- Floor of a mobile robot's control cabinet. It carries the controllers and bolts the cabinet to the drive base.
- Datum: cabinet centre; x rearward, y to the right.
- It closes a shell of 780 × 546 mm with corners clipped 62 × 103 mm. The shell's bottom frame is 4 mm steel with M4 threads at (±372, ±75) and (±264, ±257).
- The base has M6 threads at x = −220, −80, 80 and 210, y = ±160. It is flat, so nothing may hang below.
- A 4.8 kg controller is fixed with M4 at (4, −20) and (276, −20). A shelf with a 2.1 kg computer has M4 feet at x = −38 and 318, y = −100 and 60.
- Electronics in the base below have screws between x = −195 and −60, and up to 81 mm either side of the centre line. A straight driver must reach them from inside the cabinet.
- The arm on top can tip the cabinet with 220 Nm: 130 Nm at full reach with its load, and 90 Nm more when its shoulder brake stops it. 100 a year.

This plate takes screws from above and below, so I make it thick enough to hold threads: 8 mm of 6061 gives the M4 screws of controller and shelf enough grip, with no nuts below. It weighs about 8 kg; in steel it would be three times that.

It is laser cut to the shell's outline. Its eight screws into the frame come from underneath in countersinks, so the plate still lies flat on the base. Eight 6.6 mm holes take the bolts to the base, put in from above. Tipping hardly loads them: 220 Nm across 320 mm, shared by four bolts, is about 170 N each.

The hatch is 186 × 178 mm, centred at x = −143. It clears the outermost of those screws by 10 mm lengthwise and 8 mm sideways, so a straight driver reaches them all, and cables come up the same way. A router breaks the edges on both faces, because hands and cables pass through.

The model, in CadQuery:

```python
"""Cabinet floor. x and y run from the cabinet's centre, z from the ground.
CABINET_BOLTS and HATCH are listed from the wheels' axle, which lies CABINET_X ahead of that centre."""

import cadquery as cq

CLEAR = {2: 2.4, 2.5: 2.9, 3: 3.4, 4: 4.5, 5: 5.5, 6: 6.6, 8: 9}
FLAT_HEAD = 2.24  # ISO 10642: head over thread
HALF_WIDTH = 273
CABINET_X, CABINET_HALF, CLIP = 20, 390, (62, 103)
CABINET_Z = (289, 297)
RIM_SCREWS = [(sx * x, sy * y) for x, y in ((372, 75), (264, 257)) for sx in (-1, 1) for sy in (-1, 1)]
CABINET_BOLTS = [(x, side * 160) for x in (-200, -60, 100, 230) for side in (-1, 1)]
HATCH = (-123, 186, 178)
SHELF = (330, 200, 170)
SHELF_AT = (140, -20)
EAR = 12
UNITS = {"Arm controller": (260, 180, 120)}


def mirrored(points):
    """The whole outline of a half that lies at +y."""
    return [*points, *((x, -y) for x, y in reversed(points))]


BOTH = (-1, 1)


def ears(name, at):
    return [(at[0] + side * (UNITS[name][0] + EAR) / 2, at[1]) for side in BOTH]


def octagon():
    """Its corners, from the front's right end round by the right side."""
    x, y = CABINET_HALF, HALF_WIDTH - CLIP[1]
    side_x, side_y = CABINET_HALF - CLIP[0], HALF_WIDTH
    return mirrored([(-x, y), (-side_x, side_y), (side_x, side_y), (x, y)])


SHELF_FEET = [(SHELF_AT[0] + a * (SHELF[0] / 2 + 13), SHELF_AT[1] + b * (SHELF[1] / 2 - 20)) for a in BOTH for b in BOTH]

z0, z1 = CABINET_Z
hatch = (
    cq.Workplane("XY", origin=(HATCH[0] - CABINET_X, 0, z0))
    .rect(*HATCH[1:])
    .extrude(z1 - z0)
    .edges("|Z")
    .fillet(15)
)
part = (
    cq.Workplane("XY", origin=(0, 0, z0))
    .polyline(octagon())
    .close()
    .extrude(z1 - z0)
    .edges("|Z")
    .fillet(3)
    .cut(hatch)
)
part = (
    part.faces(">Z")
    .workplane(origin=(0, 0, z1))
    .pushPoints([(x - CABINET_X, y) for x, y in CABINET_BOLTS])
    .hole(CLEAR[6])
)
part = (
    part.faces("<Z")
    .workplane(origin=(0, 0, z0))
    .pushPoints(RIM_SCREWS)
    .cskHole(CLEAR[4], FLAT_HEAD * 4, 90)
)
part = (
    part.faces(">Z")
    .workplane(origin=(0, 0, z1))
    .pushPoints(SHELF_FEET + ears("Arm controller", SHELF_AT))
    .hole(4)
)

result = part
```
